- Hides the foot of the joint in which a truck's tiller tilts, and keeps fingers out.
- Datum: underside of the round base plate that it stands around; upright swivel axis; y toward the forks.
- Base plate: Ø108 × 10, steel, with an M4 thread in its rim at each side (±x), 5 mm up.
- Through the top pass two lugs, x = ±10 to ±18, y = -36 to 24; a cable, tied between them at x = 3, y = 13, 72 mm up, that bows back to y = 30 at 117 mm; and a switch, x = -28 to -18, y = ±8, whose head ends at 91.5 mm. The switch's screw heads stand out to x = -31, below the top, and the cover goes on over them from above.
- Above, beyond y = -46, the tiller sweeps down to 89 mm.
- Nothing may hang below the base plate.
- It is knocked by knees and tools, at 5 to 40 °C.
- Tooling may cost €10,000, spread over five years of 200 pieces.

A cup with an open foot leaves a simple two-part mould, without slides. That fits the tooling sum, about €10 on each piece, so I mould it in PA6-GF30, which stands knocks.

The cup is Ø115 at its foot and 86 mm high, 3 mm below the sweeping tiller. Walls are 3 mm. Inside it measures Ø109 at the foot, so it slips over the plate. Both faces lean by 0.6° for release, and the top edge is rounded at 8 mm outside and 5 mm inside, which keeps the wall even.

One opening in the top, 38 mm wide, clears the lugs by 1 mm on each side and runs back to y = 45 for the cable. A side bay reaches out to x = -32 for the switch and its screw heads. Both are cut in the direction of the mould's pull.

On its own, the opening does not keep fingers out: 20 mm stays free between the lugs, and 38 × 21 mm behind them. I can't mould it shut, because the cable is tied through it. So the top has two Ø2.5 holes at x = ±25, y = 32, for Ø3 × 10 thread-forming screws that hold a 2 mm steel plate over the gap. A Ø6 boss under each hole, 5 mm long, gives the screw 8 mm to hold in, where the wall alone gives 3 mm. Holes and bosses lie along the mould's pull.

I ask the turret's designer for the plate. It is 18 mm wide between the lugs as far as y = -44, where it rests on the top in front of the opening. Behind them it is 60 mm wide, from y = 25 to a back edge with a radius of 48 mm about the swivel axis; a straight edge at y = 38 would leave 7 mm open. A 6 mm slot for the cable, x = 0 to 6, runs from its front end to y = 24, with rounded edges that don't chafe the cable. The plate slides in from behind once the cable is tied, and its top, at 88 mm, stays under the tiller. The widest gap left is the 6 mm slot, too narrow for a finger. Without the plate the cover doesn't keep fingers out, so no truck may leave without it.

The two Ø4.5 screw holes lie across that pull. They are drilled afterwards, which is cheaper at this number than two slides.

CAD program (build123d, mm):

```python
"""Turret cover."""

import math
from build123d import *

def tan(angle):
    return math.tan(math.radians(angle))


TURRET_D, TURRET_Z, TURRET_TOP, TURRET_PLATE = 115, 978, 1064, (108, 10)
LUG_X = 10
LUG_T = 8
TILT_SWITCH = (16, 28, 10)
CLOSER_SCREWS, CLOSER_BOSS = [(-25, 32), (25, 32)], (6, 5)  # for the plate that closes the top; diameter and length of the bosses
HEAD_WALL = 3
UP = (Align.CENTER, Align.CENTER, Align.MIN)
CUT = Mode.SUBTRACT
DRAFT = 0.6  # of moulded pieces
FAR = 3000  # longer than any piece
MIDDLE = [(0, 0)]


def outline(*corners):
    """A sketch through corners (x, y), or (x, y, radius) where they are rounded."""
    with BuildSketch() as sketch:
        Polygon(*[c[:2] for c in corners], align=None)
        for x, y, r in [c for c in corners if len(c) > 2]:
            fillet(sketch.vertices().sort_by_distance((x, y, 0))[0], r)
    return sketch.sketch


def window(x0, x1, y0, y1, r=0):
    return outline(*[c + (r,) * bool(r) for c in ((x0, y0), (x1, y0), (x1, y1), (x0, y1))])


def turned(*profile, on=Plane.XY, mode=Mode.ADD):
    """Revolves a profile of (diameter, z) about the plane's z."""
    section = outline(*[(c[0] / 2, *c[1:]) for c in profile])
    revolve(on.location * Plane.XZ.location * section, Axis(on.origin, on.z_dir), mode=mode)


def rounds(d, z0, z1, spots=MIDDLE, on=Plane.XY, mode=Mode.ADD):
    with Locations(*[on.location * Pos(x, y, z0) for x, y in spots]):
        Cylinder(d / 2, z1 - z0, align=UP, mode=mode)


def holes(d, spots=MIDDLE, on=Plane.XY, depth=None):
    """Through holes, or holes of a depth below the plane."""
    rounds(d, -(depth or FAR), 0 if depth else FAR, spots, on, CUT)


def boss(d, root, tip, spots=MIDDLE, mode=Mode.ADD):
    """Drafted studs along z that have the diameter at their tips."""
    for spot in spots:
        turned((0, root), (d + 2 * abs(tip - root) * tan(DRAFT), root), (d, tip), (0, tip), on=Plane(spot), mode=mode)


def through(sketch, on=Plane.XY, mode=CUT):
    extrude(on.offset(-FAR) * sketch, 2 * FAR, mode=mode)


def turret_form(inset):
    height = TURRET_TOP - TURRET_Z - inset
    with BuildPart() as form:
        turned((0, 0), (TURRET_D - 2 * inset, 0), (TURRET_D - 2 * inset - 2 * height * tan(DRAFT), height, 8 - inset), (0, height))
    return form.part


drilled = True

with BuildPart() as cover:
    add(turret_form(0))
    add(turret_form(HEAD_WALL), mode=CUT)
    through(window(-LUG_X - LUG_T - 1, LUG_X + LUG_T + 1, -38, 45, 1))
    through(window(-LUG_X - LUG_T - TILT_SWITCH[2] - 4, 0, -TILT_SWITCH[0] / 2 - 1, TILT_SWITCH[0] / 2 + 1, 1))  # for the tilt switch
    ceiling = TURRET_TOP - TURRET_Z - HEAD_WALL
    boss(CLOSER_BOSS[0], ceiling + 1, ceiling - CLOSER_BOSS[1], CLOSER_SCREWS)
    holes(2.5, CLOSER_SCREWS)  # moulded, for thread-forming screws
    if drilled:
        holes(4.5, [(0, TURRET_PLATE[1] / 2)], Plane.YZ)

result = cover.part
```
